- Protects a motor's leads where they pass from the housing into the connector box on top
- The hole is 12 mm across and runs through two aluminium parts: the box's floor, 3.5 mm thick, and the housing's wall, up to 7 mm thick at the hole's edge; both edges are sharp
- Through it go three leads of 3.2 mm and two of 1.2 mm, which must fit together within a 9 mm circle
- Above the floor, the leads bend away to one side; straight below the housing's wall they turn off to both sides, to run round inside the motor
- Fitted from above, through the open box; four M3 screw heads, 5.5 mm across, stand 11.3 mm from the hole's centre, and a raised boss begins 7.3 mm from it; an earth terminal, screwed to the boss later, reaches over the hole's edge, 1.5 mm above the floor
- Metal up to 135 °C; constant slight vibration
- 3,000 needed each year

At 135 °C most cheap plastics soften, so the bush is PPS with 40% glass. It flows well enough to mould a wall of 0.95 mm, which the hole demands: 11.9 mm outside leaves 0.05 a side for glue, and 10 mm inside holds the bundle. The box's screws, M3 in 3.4 mm holes, let its hole sit up to 0.2 off the housing's, and the bush passes only 0.13: 0.05 in the floor and, with its taper, 0.08 in the wall. So it goes in before those screws are tightened, and lines the two holes up.

The sleeve reaches 11 mm below the box's floor surface. The two walls together are at most 10.5 mm, so it covers the lower edge as well as the upper.

A flange, 14 mm across and 1.2 thick, stops the bush on the floor. It stays 0.3 mm clear of the boss, and 1.5 of the screw heads: 11.3 - 2.75 - 7. Under the earth terminal it has 0.3 to spare: 1.5 - 1.2. The bore's upper edge is rounded to 0.6 mm, because the leads bend over it and would rub there. They turn over the lower edge too, and a sharp one would wear into their insulation, so it is also rounded to 0.6 mm. That leaves 0.35 of the 0.95 wall flat, and the mould's lower half forms it.

Bore and outside both taper by 0.5° downward, so the wall stays even and the part leaves a simple two-part mould. The bore is still 9.8 mm at its narrow end.

The model, in build123d:

```python
"""Lead bush. Keeps the leads off the edges of the hole in the housing"""

import math
from build123d import *

DRAFT = 1.5
LEAD_HOLE_D = 12
BUSH_BORE, BUSH_L, BUSH_FLANGE_D, BUSH_FLANGE_T = 10, 11, 14, 1.2
MERIDIAN = Plane(origin=(0, 0, 0), x_dir=(4, 1, 0), z_dir=(1, -4, 0))  # through the axis


def lean(height, angle=DRAFT):
    return height * math.tan(math.radians(angle))


def outline(corners, plane=MERIDIAN):
    """A closed section through corners (u, v) or (u, v, fillet radius); on the meridian they are (radius, z), to be revolved."""
    with BuildSketch(plane) as section:
        with BuildLine():
            FilletPolyline(*[corner[:2] for corner in corners], radius=[sum(corner[2:]) for corner in corners], close=True)
        make_face()
    return section.sketch


bore, r = BUSH_BORE / 2, LEAD_HOLE_D / 2 - 0.05
with BuildPart() as bush:
    revolve(outline([(r, 0), (BUSH_FLANGE_D / 2, 0), (BUSH_FLANGE_D / 2 - lean(BUSH_FLANGE_T), BUSH_FLANGE_T), (bore, BUSH_FLANGE_T, 0.6),
                     (bore - lean(BUSH_L, 0.5), -BUSH_L, 0.6), (r - lean(BUSH_L, 0.5), -BUSH_L)]), Axis.Z)  # the leads bend over both ends of the bore

result = bush.part
```
